Needed: four draw bolts a year for the bumper rods of a sewer float. Each bolt holds a 10 mm coated rod crosswise, turns with it, and clamps it upward against a fixed sleeve. Heights are from the rod's axis. The sleeve has a 15.2 mm bore, its roof bears on the rod at 5 mm, and it ends at about 22 mm. A toothed cap rests on it; the cap has a 10 mm square hole from 23 to 32 mm and locks the bolt's angle. An M8 wing nut, 10.4 mm thick at its boss, bears on the cap at 32 mm. One turn of the nut must let the cap lift 1.25 mm while it stays keyed to the bolt. The clamp force is 1.25 kN, and wall contact twists the bolt with 12 N m in wet, gritty surroundings.

One piece has to carry the rod, take its torque to the cap, and pull. I turn it from 15 mm stainless bar, the diameter of its head, which leaves 0.2 mm of play in the sleeve.

The rod passes through a 10.5 mm cross hole. Its centre is 0.25 mm above the rod's axis, so the hole's lower side lifts the rod as the nut is tightened. The two strips beside the hole have 33 mm² between them: 1,250 / 33 = 38 MPa.

The head stops at 20.5 mm, 2.5 mm short of the cap, so the nut's pull goes into the rod and teeth. A 9.9 mm square continues to 28.5 mm. It engages the cap by 5.5 mm, and still by 4.2 mm after one turn of the nut. It ends 3.5 mm below the cap's top, so the nut always bears on the cap. The M8 end reaches 45 mm, past the nut's boss.

The part in OpenSCAD (millimetres):

```openscad
// Rod swivel. A draw bolt with its origin on the rod's axis; its wing nut clamps the rod and holds the teeth together.

$fn = 96;

ROD_D = 10;
ROD_PLAY = 0.5;  // the rods slide through swivel and holder with their powder coat on
SWIVEL_D = 8;
SWIVEL_HEAD_D = 15;
SWIVEL_BELOW = 8;
SWIVEL_ABOVE = 20.5;
SWIVEL_L = 45;
SQUARE = 10;
SQUARE_PLAY = 0.1;
SQUARE_L = 8;

eps = 0.01;
head = SWIVEL_HEAD_D / 2;
r = SWIVEL_D / 2;

module turned_body() {
    rotate_extrude()
        polygon([
            [0, -SWIVEL_BELOW],
            [head - 0.5, -SWIVEL_BELOW],
            [head, 0.5 - SWIVEL_BELOW],
            [head, SWIVEL_ABOVE],
            [r, SWIVEL_ABOVE],
            [r, SWIVEL_L - 0.8],
            [r - 0.8, SWIVEL_L],
            [0, SWIVEL_L]
        ]);
}

module square_neck() {
    side = SQUARE - SQUARE_PLAY;
    translate([-side / 2, -side / 2, SWIVEL_ABOVE - eps])
        cube([side, side, SQUARE_L + eps]);
}

module rod_bore() {
    translate([0, 0, ROD_PLAY / 2])
        rotate([0, 90, 0])
            cylinder(d = ROD_D + ROD_PLAY, h = SWIVEL_HEAD_D + 2, center = true);
}

difference() {
    union() {
        turned_body();
        square_neck();
    }
    rod_bore();
}
```
